This pin links an air cylinder's fork to the crank that swings a furnace shutter. The fork is 12 mm high, with 5 mm bores through two cheeks of 2.5 mm. Between them turns the crank's tongue, 6 mm thick, in a plastic bush of 5.05 mm bore.

The load is 121 N across the pin, from a 16 mm piston at 0.6 MPa, and it reverses with each stroke. The crank turns 73° against the fork's rod, a few times a day.

The pin goes in from above, when cylinder and crank are already in place. A plate 21 mm above the fork limits the room for that. Whatever secures the pin must be reached from below or from the front, and the pin must come out again for service. It may not work loose, and no coating that could flake is allowed in the clean room. We build 120 shutters a year, with one pin in each.

To go in from above and be secured from below, the pin has a head at one end and a groove for a spring clip at the other. It is turned from 304 bar, which needs no plating.

The shank is 4.96 mm thick, so it slips into the 5 mm bores and runs in the bush with about 0.09 mm of play. Taken as a beam between the cheeks' middles, 9.5 mm apart, it bends with 121 N x 9.5 / 4 = 287 N mm. Over 12 mm³ that is 24 MPa, which 304 bears without hardening.

From head to groove it measures 12.1 mm, 0.1 more than the fork, so the clip can enter beside the cheek. The groove is 0.8 mm wide and 4 mm across, for a standard 4 mm E-clip, and 1.2 mm of shank remains behind it. The head is 7 mm across and only 1.2 mm high. With 15.3 mm overall, the pin passes under the plate.

CAD program (CadQuery, mm):

```python
"""Clevis pin."""

import cadquery as cq

PLAY = 0.04
PIN_D = 5
CLEVIS_W = 12
PIN_GRIP, PIN_END, PIN_GROOVE = CLEVIS_W + 0.1, 2, (4, 0.8)  # groove for a DIN 6799 clip, size 4


def turned(*points):
    """Revolves a half section of (radius, z) about z."""
    return cq.Workplane("XZ").polyline(points).close().revolve(360, (0, 0, 0), (0, 1, 0))


r, groove, (neck, wide) = (PIN_D - PLAY) / 2, -PIN_GRIP, PIN_GROOVE
pin = turned(
    (0, groove - PIN_END), (r - 0.4, groove - PIN_END), (r, groove - PIN_END + 0.4), (r, groove - wide), (neck / 2, groove - wide), (neck / 2, groove),
    (r, groove), (r, 0), (3.5, 0), (3.5, 0.8), (3.1, 1.2), (0, 1.2))

result = pin
```
